- Connects a robot's 5 mm ASA side covers to its aluminium posts, at twelve places.
- Cover and post face each other, parallel, 12 mm apart. The screw's axis, square to both, is the datum.
- On one cover the M5 screw comes from the post and must find a thread here; a heat-set M5 insert for a 6 mm hole, 8 mm long, is available. On the other cover an M5 screw passes right through into the post. One part should serve both.
- At the tightest place the cover's rim stands 6.3 mm from the axis, with a 3.5 mm inside radius at its root.
- Along the post there is at least 100 mm of room.
- Worst load: a person pulling on the cover with 200 N, all at one place.
- Sun heats the covers. 360 a year.

The covers are ASA, so I make this block of ASA too: solvent cement then welds the two, and both grow alike in the sun. It is sawn from 12 mm square bar.

Twelve millimetres fills the gap to the post. The two edges toward the cover are bevelled by 3 mm. Without that, the block would ride on the radius at the rim's root and not sit flat.

The bevels leave a cemented face only 6 mm wide, so I make the block 60 mm long. Less the screw hole, that is about 330 mm², and a 200 N pull puts 0.6 MPa on the cement.

One 6 mm hole through the middle serves both covers. It takes the melted-in insert on one side and clears the M5 screw on the other.

The part in CadQuery (millimetres):

```python
"""Shell boss.

z runs along the post from the middle of the block's lower end, and x points from the post to the cover.
The screw's axis runs along x, at half the block's length.
"""

import cadquery as cq

BOSS = 12
BOSS_L = 60
BOSS_BEVEL = 3

# Of the covers' own plastic; bevelled to clear the radius at the root of a cover's rim.
part = (
    cq.Workplane("XY")
    .rect(BOSS, BOSS)
    .extrude(BOSS_L)
    .edges("|Z and >X")
    .chamfer(BOSS_BEVEL)
)

bore = cq.Workplane("ZY", origin=(BOSS / 2, 0, BOSS_L / 2)).circle(6 / 2).extrude(BOSS)

result = part.cut(bore)
```
